A vacuum ejector is to be carried on the side of a robot's base, where scale and oil drip from above.

- The base offers an upright machined face with two M6 threads, level with each other, 56 mm apart and 112 mm above the floor.
- The ejector is a block 96 long, 30 wide and 54 high over its valve coils, with fittings that reach 10 mm beyond each end. It weighs 0.28 kg.
- It hangs by its top from two M4 threads 60 mm apart, midway across its width. The top lies 132 mm above the floor and the threads 49 mm out from the face, so that its hoses run level.
- The part should shelter the ejector and its fittings from above.
- Someone may lean on the outer edge with 100 N.
- A stop pin sweeps overhead: stay below 180 mm.
- Yearly need: 300.

One bent sheet can be both bracket and roof. The foot hangs down against the base, and the leg reaches out above the ejector, which hangs from it by two screws put in from above.

The leg is 140 mm wide and reaches 73 mm from the face. That covers the 116 mm over the fittings and the ejector's outer side, 64 mm out.

Leaning on the edge with 100 N bends the foot with 7,300 N mm. At the line of the two M6 holes, 3.04 mm sheet has a section modulus of 195 mm3, so the stress is 37 MPa. Plain DC01 is ample, and it is laser cut, bent and painted.

The ejector hangs in front of the foot's screws, so the shelf goes on first and the ejector after it. The top surface stands 135 mm above the floor, clear of the pin.

CAD program (build123d, mm):

```python
"""Ejector shelf. The base's upright face is z = 0, with z pointing out of it; x points up, and x = 0 lies 128 mm above the floor."""

from collections import namedtuple
from build123d import *

SHEET = 3.04
EJECTOR_SCREWS = [(-30, 0), (30, 0)]
Bracket = namedtuple("Bracket", "thick foot leg width angle foot_holes leg_holes")
BEND_R = 4
SHELF = Bracket(SHEET, 26, 66, 140, 90, ((-16, -28, 6.6), (-16, 28, 6.6)), tuple((42, x, 4.5) for x, _ in EJECTOR_SCREWS))


def leg_of(bracket):
    """Frame of a bracket's leg: x along it from the end of the bend, z through the sheet."""
    return Pos(0, 0, BEND_R + bracket.thick) * Rot(0, -bracket.angle, 0) * Pos(0, 0, -BEND_R - bracket.thick)


def flange_outline(length, width, holes):
    """A bracket's foot (negative length) or leg, with its far corners rounded."""
    with BuildSketch() as flange:
        with Locations((length / 2, 0)):
            Rectangle(abs(length), width)
        fillet(flange.vertices().filter_by(lambda v: abs(v.X) > 1), 3)
        for x, y, d in holes:
            with Locations((x, y)):
                Circle(d / 2, mode=Mode.SUBTRACT)
    return flange.sketch


bracket = SHELF

with BuildPart() as bent:
    extrude(flange_outline(-bracket.foot, bracket.width, bracket.foot_holes), amount=bracket.thick)
    revolve(bent.faces().sort_by(Axis.X)[-1], Axis((0, 0, BEND_R + bracket.thick), (0, -1, 0)), bracket.angle)
    extrude(leg_of(bracket) * flange_outline(bracket.leg, bracket.width, bracket.leg_holes), amount=bracket.thick)

result = bent.part
```
